This base of a table tennis robot gathers 40 mm balls to a pickup and carries all the rest. It hangs from a table or stands on the floor. Datum: floor, front edge, centre; x across, y rearward, z up.
- Two troughs: M6 hinges along y at x ±139, z 152, hubs at y 10.4 and 199.6, each pulled up with 50 N. They rest at x ±161, z 111.
- Table mount, 92.6 wide: M6 bolt along x at y 28, z 187. In use it pushes with 105 N at y 17, z 133 to 138; parked, it lies at z 198. Its 12 mm legs hang at x ±30, y 8.5, down to z 78.
- Column: 80 wide at y 198, from z 126 up; four M5 bolts along y at x ±56, z 133 and 173, near y 199.5.
- Feeder: fills x -28 to 53, y 48 to 193, down to z 22.1; takes balls at y 88, z 71.
- Stirrers, 7 thick, at x -59 and 64: sweep 64.5 round y 125, z 92.
- Dusty halls; 10,000 a year.

Funnel, hinge supports and mount all belong in one piece, so I mould it in ABS as a single 2.5 mm skin, open below. It measures 340 x 210, with outer walls drafted by 2°.

The floor falls to the valley at y 88, z 71: at 22° from the front, and at 6° from the rear with 10° from the sides. A well across the valley takes the feeder, and slots 13 wide let the 7 mm stirrers dip below the floor. The right slot lies so near the well that they share one solid wall, 4.2 thick at its foot instead of 2.5. The slots are pockets apart from the well, and one drain hole there would leave their dust in them, so the well and both slots each have a 6 mm hole in the floor. These floors lie at z 21, which leaves 1.1 under the feeder. At z 22 the well would clear it by only 0.1, and mouldings vary by more than that over the 110 mm from the column's bolts.

The front tower has a recess for mount and legs. That leaves two posts for the M6 bolt, so a hollow beam joins them up to z 138. A 13 mm rib on it takes the 105 N.

Cheeks 3.8 thick at the root carry the hinges, and the rear ones run inward to take the column's bolts. Ribs hold the hinge nuts, so one tool tightens each bolt. Slides form all cross holes.

The part in CadQuery (millimetres):

```python
"""Bucket."""

import math
import cadquery as cq

WALL = 2.5
DRAFT = 0.6
CLEAR = {2.2: 2.5, 2.5: 2.8, 2.9: 3.2, 3: 3.4, 3.5: 3.9, 4: 4.2, 5: 5.4, 6: 6.3}
NUTS = {5: (8, 4.7, 1.5), 6: (10, 5.2, 1.8)}  # ISO 7040: across flats, height, collar
DRAIN_D = 6  # lets dust out of the well and the slots
BUCKET_W, BUCKET_D, RIM_Z, BUCKET_R, BUCKET_DRAFT = 340, 210, 111, 5, 2
MID_Y = BUCKET_D / 2
FOOT_H, FOOT_L, FOOT_SLANT = 14, 46, 11
TOWER_X, TOWER_Y, TOWER_Z = 92, 46, 198
RECESS_X, RECESS_Y, RECESS_Z = 45, 29, 54
WEB_Y, WEB_T, SHELF_Z, STOP_RIB_W = 37, 3.4, 138, 13
SIDE_HOLE, CHEEK_HOLE = (75, 83), (-158, 120)
BASIN_X, BASIN_FRONT, BASIN_BACK = 157, 18, 195
FUNNEL_Y, FUNNEL_Z = 88, 71  # the floor's valley lies within reach of the feeder and stirrers
FUNNEL_SLOPES = [(10, 6), (3, -22)]  # its rise outward and rearward, behind the valley and before it
WELL_LEFT, WELL_LANE, WELL_RIGHT, WELL_FRONT, WELL_STEP, WELL_BACK, WELL_Z = -29, 26.5, 54.5, 48, 88, 194, 21  # its floor lies 1.1 below the feeder
STIRRER_X, STIRRER_SLOT_W, STIRRER_SLOT_Y = (-59, 64), 13, 57
CHEEK_Y, CHEEK_T, CHEEK_Z, CHEEK_R = 12, 3.8, 180, 25.5
COLUMN_BOLTS = [(x, z) for x in (-56, 56) for z in (133, 173)]
HINGE_X = 139
HINGE_Z = 152
MOUNT_Y = 28
MOUNT_Z = 187
BLOCK_LOW = 11
LUG_X = 46.3
BOLT_ACCESS_D = 13
SPINE_HALF = 40
HOLDER_HALF = 80


def sin(angle):
    return math.sin(math.radians(angle))


def cos(angle):
    return math.cos(math.radians(angle))


def tan(angle):
    return math.tan(math.radians(angle))


def polar(radius, angle, centre=(0, 0)):
    return centre[0] + radius * cos(angle), centre[1] + radius * sin(angle)


def oblong(x0, x1, y0, y1):
    x0, x1, y0, y1 = *sorted((x0, x1)), *sorted((y0, y1))
    return [(x0, y0), (x1, y0), (x1, y1), (x0, y1)]


def inset(corners, distance):
    """The corners of an anticlockwise polygon, moved inward."""
    points, moved = [cq.Vector(*c) for c in corners], []
    for k, point in enumerate(points):
        a, b = (cq.Vector(0, 0, 1).cross(way).normalized() for way in (point - points[k - 1], points[(k + 1) % len(points)] - point))
        moved.append((point + (a + b) * (distance / (1 + a.dot(b)))).toTuple()[:2])
    return moved


def prism(corners, z0, z1, draft=DRAFT):
    """The polygon drawn from z0 to z1, narrowing by the draft."""
    solid = cq.Workplane("XY", origin=(0, 0, z0)).polyline(corners).close().extrude(abs(z1 - z0), taper=draft)
    return solid if z1 > z0 else solid.mirror("XY", (0, 0, z0))


def wedge(low, high):
    """A six-sided solid between two level rectangles (x0, x1, y0, y1, z)."""
    x0, x1, y0, y1, z = low
    left, right, front, back, top = high
    return cq.Workplane("XZ", origin=(x0, y1, z)).wedge(
        x1 - x0, top - z, y1 - y0, left - x0, y1 - back, right - x0, y1 - front, centered=False
    )


SIDES = (-1, 1)


def floor_z(x, y):
    return FUNNEL_Z + max(abs(x) * tan(across) + (y - FUNNEL_Y) * tan(along) for across, along in FUNNEL_SLOPES)


def bucket_form(inward):
    """The bucket's outer form, or with a wall's thickness the room under it."""
    lean = tan(BUCKET_DRAFT)
    front, rise = RIM_Z * lean + inward, TOWER_Z - RIM_Z - inward
    base = (
        cq.Sketch()
        .rect(BUCKET_W - 2 * inward, BUCKET_D - 2 * inward)
        .vertices()
        .fillet(max(BUCKET_R + 2 - inward, BUCKET_R - 0.5))
    )
    form = cq.Workplane("XY", origin=(0, MID_Y, 0)).placeSketch(base).extrude(RIM_Z - inward, taper=BUCKET_DRAFT)

    # Basin with a floor that falls to the pickup
    plan = [(-BASIN_X, BASIN_FRONT), (-TOWER_X - 2, TOWER_Y + 1), (TOWER_X + 2, TOWER_Y + 1), (BASIN_X, BASIN_FRONT), (BASIN_X, BASIN_BACK), (-BASIN_X, BASIN_BACK)]
    basin = prism(inset(plan, -inward), RIM_Z, WELL_Z)
    for across, along in FUNNEL_SLOPES:
        for side in SIDES:
            slope = cq.Plane(
                origin=(0, FUNNEL_Y, FUNNEL_Z - inward),
                xDir=(1, 0, side * tan(across)),
                normal=(-side * tan(across), -tan(along), 1),
            )
            basin = basin.cut(cq.Workplane(slope).rect(1000, 1000).extrude(-500))
    form = form.cut(basin)

    # Hollow tower; the recess for the mount leaves two posts, and up to the shelf a box beam between them
    low, high = TOWER_X - inward, TOWER_X - inward - rise * lean
    form = form.union(
        wedge(
            (-low, low, front - inward * lean, TOWER_Y - inward, RIM_Z - inward),
            (-high, high, front + rise * lean, TOWER_Y - inward - rise * lean, RIM_Z + rise),
        )
    )
    half, back = (size + inward + (TOWER_Z - RECESS_Z) * tan(DRAFT) for size in (RECESS_X, RECESS_Y))
    form = form.cut(prism(oblong(-half, half, -5, back), TOWER_Z, RECESS_Z - inward))
    form = form.cut(prism(oblong(-half, half, -5, TOWER_Y + 5), TOWER_Z, SHELF_Z - inward))

    # Hollow rib that the mount bears on in use
    nose = MOUNT_Y - BLOCK_LOW + inward + 0.05 - (SHELF_Z - RECESS_Z) * tan(DRAFT)
    form = form.union(prism(oblong(inward - STOP_RIB_W / 2, STOP_RIB_W / 2 - inward, nose, RECESS_Y + 6), RECESS_Z - inward, SHELF_Z - inward))

    # Well for the feeder, and slots in which the stirrers dip
    well = [(WELL_LEFT, WELL_FRONT), (WELL_LANE, WELL_FRONT), (WELL_LANE, WELL_STEP), (WELL_RIGHT, WELL_STEP), (WELL_RIGHT, WELL_BACK), (WELL_LEFT, WELL_BACK)]
    form = form.cut(prism(inset(well, -inward - 0.5), RIM_Z - 10, WELL_Z - inward))
    for x in STIRRER_X:
        slot = oblong(x - STIRRER_SLOT_W / 2 - inward, x + STIRRER_SLOT_W / 2 + inward, STIRRER_SLOT_Y - inward, WELL_BACK + inward)
        form = form.cut(prism(slot, RIM_Z - 10, WELL_Z - inward))
    return form


def foot_gaps():
    """What is open between the four feet."""
    across, along = (
        [
            (-half + FOOT_L - FOOT_SLANT / FOOT_H, -1),
            (half - FOOT_L + FOOT_SLANT / FOOT_H, -1),
            (half - FOOT_L - FOOT_SLANT, FOOT_H),
            (-half + FOOT_L + FOOT_SLANT, FOOT_H),
        ]
        for half in (BUCKET_W / 2, MID_Y)
    )
    return [
        cq.Workplane("XZ", origin=(0, -1, 0)).polyline(across).close().extrude(-BUCKET_D - 2),
        cq.Workplane("YZ", origin=(-BUCKET_W / 2 - 1, MID_Y, 0)).polyline(along).close().extrude(BUCKET_W + 2),
    ]


def cheek_half(z):
    """Half the thickness of a hinge cheek at that height."""
    return CHEEK_T / 2 - (z - RIM_Z) * tan(0.5)


POST_INSIDE = LUG_X + WALL


def cross_holes(length):
    """Holes across the draw."""
    rear = BUCKET_D - CHEEK_Y
    hinges = [(side * HINGE_X, HINGE_Z) for side in SIDES]
    mount = [(MOUNT_Y, MOUNT_Z)]
    pins = []
    # Toward the front
    for d, y, places in (
        (CLEAR[6], CHEEK_Y + 3, hinges),
        (CLEAR[3], CHEEK_Y + 3, [CHEEK_HOLE]),
        (8, CHEEK_Y - 1, [CHEEK_HOLE]),
    ):
        pins.append(cq.Workplane("XZ", origin=(0, y, 0)).pushPoints(places).circle(d / 2).extrude(length))
    # Toward the rear
    for d, places in ((CLEAR[6], hinges), (CLEAR[5], COLUMN_BOLTS)):
        pins.append(cq.Workplane("XZ", origin=(0, rear - 3, 0)).pushPoints(places).circle(d / 2).extrude(-length))
    # Toward the sides
    for d, x, places, side in (
        (CLEAR[6], -RECESS_X, mount, -1),
        (BOLT_ACCESS_D, -POST_INSIDE, mount, -1),
        (CLEAR[4], 7 - BUCKET_W / 2, [SIDE_HOLE], -1),
        (CLEAR[6], RECESS_X, mount, 1),
        (BOLT_ACCESS_D, POST_INSIDE + NUTS[6][1], mount, 1),
    ):
        pins.append(cq.Workplane("YZ", origin=(x, 0, 0)).pushPoints(places).circle(d / 2).extrude(side * length))
    return pins


def make_bucket():
    bucket = bucket_form(0)

    # Web between the posts, on which the raised mount lies
    bucket = bucket.union(prism(oblong(-RECESS_X - 2, RECESS_X + 2, WEB_Y, WEB_Y + WEB_T), SHELF_Z, TOWER_Z))

    # Hinge cheeks; the rear ones run on to the column
    for side in SIDES:
        for y, inner in ((CHEEK_Y, TOWER_X - 4.5), (BUCKET_D - CHEEK_Y, SPINE_HALF + 1)):
            edge = HINGE_X + CHEEK_R
            start, middle, end = (
                (side * x, z) for x, z in (polar(CHEEK_R, angle, (HINGE_X, HINGE_Z)) for angle in (0.7, (0.7 + 75) / 2, 75))
            )
            plate = (
                cq.Workplane("XZ")
                .moveTo(side * inner, RIM_Z)
                .lineTo(side * (edge + 0.5), RIM_Z)
                .lineTo(*start)
                .threePointArc(middle, end)
                .lineTo(side * (HINGE_X - 7), CHEEK_Z)
                .lineTo(side * (inner + 0.8), CHEEK_Z)
                .close()
                .extrude(-BUCKET_D)
            )
            thickness = wedge(
                (-edge - 1, edge + 1, y - cheek_half(RIM_Z), y + cheek_half(RIM_Z), RIM_Z),
                (-edge - 1, edge + 1, y - cheek_half(TOWER_Z), y + cheek_half(TOWER_Z), TOWER_Z),
            )
            bucket = bucket.union(plate.intersect(thickness))
            # Three ribs on its inner face hold the hinge's nut
            face = y + math.copysign(CHEEK_T / 2 + 4, MID_Y - y)
            pitch, corner = NUTS[6][0] / 2 + 0.75, NUTS[6][0] / 2 / cos(30) + 0.05
            for x, top in ((-pitch, HINGE_Z + 4), (0, HINGE_Z - corner), (pitch, HINGE_Z + 4)):
                rib = oblong(side * HINGE_X + x - 1.1, side * HINGE_X + x + 1.1, y, face)
                bucket = bucket.union(prism(rib, RIM_Z - 9, top, 0.5))
        gusset = side * HOLDER_HALF
        bucket = bucket.union(
            wedge(
                (gusset - 1.7, gusset + 1.7, BASIN_BACK - 34, BASIN_BACK + 2, floor_z(gusset, BASIN_BACK - 34) - 1),
                (gusset - 0.8, gusset + 0.8, BASIN_BACK - 6, BASIN_BACK + 2, CHEEK_Z - 3),
            )
        )

    bucket = bucket.cut(bucket_form(WALL))
    for gap in foot_gaps():
        bucket = bucket.cut(gap)

    # Two ribs in the right post hold the nut of the mount's bolt
    for y in (MOUNT_Y + side * (NUTS[6][0] / 2 + 1) for side in SIDES):
        bucket = bucket.union(prism(oblong(POST_INSIDE - 1, POST_INSIDE + NUTS[6][1], y - 1, y + 1), TOWER_Z - 1, MOUNT_Z - 6))

    for pin in cross_holes(50):
        bucket = bucket.cut(pin)
    drains = (
        cq.Workplane("XY", origin=(0, 0, WELL_Z))
        .pushPoints([(x, MID_Y) for x in (0, *STIRRER_X)])
        .circle(DRAIN_D / 2)
        .extrude(-WALL)
    )
    return bucket.cut(drains)


result = make_bucket()
```
